The bar that holds down a robot's batteries is an aluminium square tube, 25 mm outside with 2 mm walls. Its rear end needs something solid inside to screw into. Measure from that open end.

- An M6 threaded rod comes up through the bottom wall at 9 mm and ends 13 mm above the tube's inner floor. On rough ground it pulls down with about 500 N.
- A switch plate lies on top of the bar. Two M4 screws, 16 mm long, pass 3 mm of plate and the 2 mm top wall at 21 and 37 mm.

The part must slide in by hand from the end, and be drawn up against the top wall by the M4 screws. Vibration and rain are to be expected. Ten a year.

The tube's 2 mm wall would give an M4 screw barely three turns and the M6 rod two, so a solid block carries all the threads. It is sawn from 20 mm square 6061 bar, the same metal as the tube, which avoids a corroding pair in the wet. Sawing, drilling and tapping are the only operations.

At 20 mm square it slides easily into the 21 mm opening. Pulled up against the top wall, it leaves 1 mm below. The rod then engages about 12 mm, twice its diameter, which is ample for 500 N in aluminium. The M4 screws reach 11 mm into it. They also carry the rod's pull, since the block hangs from them: levering about its inner end, it puts at most 500 × 37 / 25 = 740 N on the nearer screw, a small load for an M4. The rod and both screws go in with threadlocker, because screws that shook loose would let the block drop and slacken the hold on the batteries.

It is 46 mm long, enough to put the three threads at 9, 21 and 37 mm in one piece, with 7 mm of metal beyond the last. All three are tapped right through, so chips and water fall out.

The model, in CadQuery:

```python
"""Bar insert. Tapped block in the bar's rear end, for the rod and the switch plate."""

import cadquery as cq

HOLD_FROM = -110
REAR_ROD_X = -101
INSERT_L, INSERT_W, INSERT_H = 46, 20, 20
PLATE_SCREW_X = (-89, -73)

result = (
    cq.Workplane("XY", origin=(0, 0, -INSERT_H))
    .box(INSERT_L, INSERT_W, INSERT_H, centered=(False, True, False))
    .faces(">Z")
    .workplane(origin=(0, 0, 0))
    .pushPoints([(REAR_ROD_X - HOLD_FROM, 0)])
    .hole(6)  # M6
    .pushPoints([(x - HOLD_FROM, 0) for x in PLATE_SCREW_X])
    .hole(4)  # M4
)
```
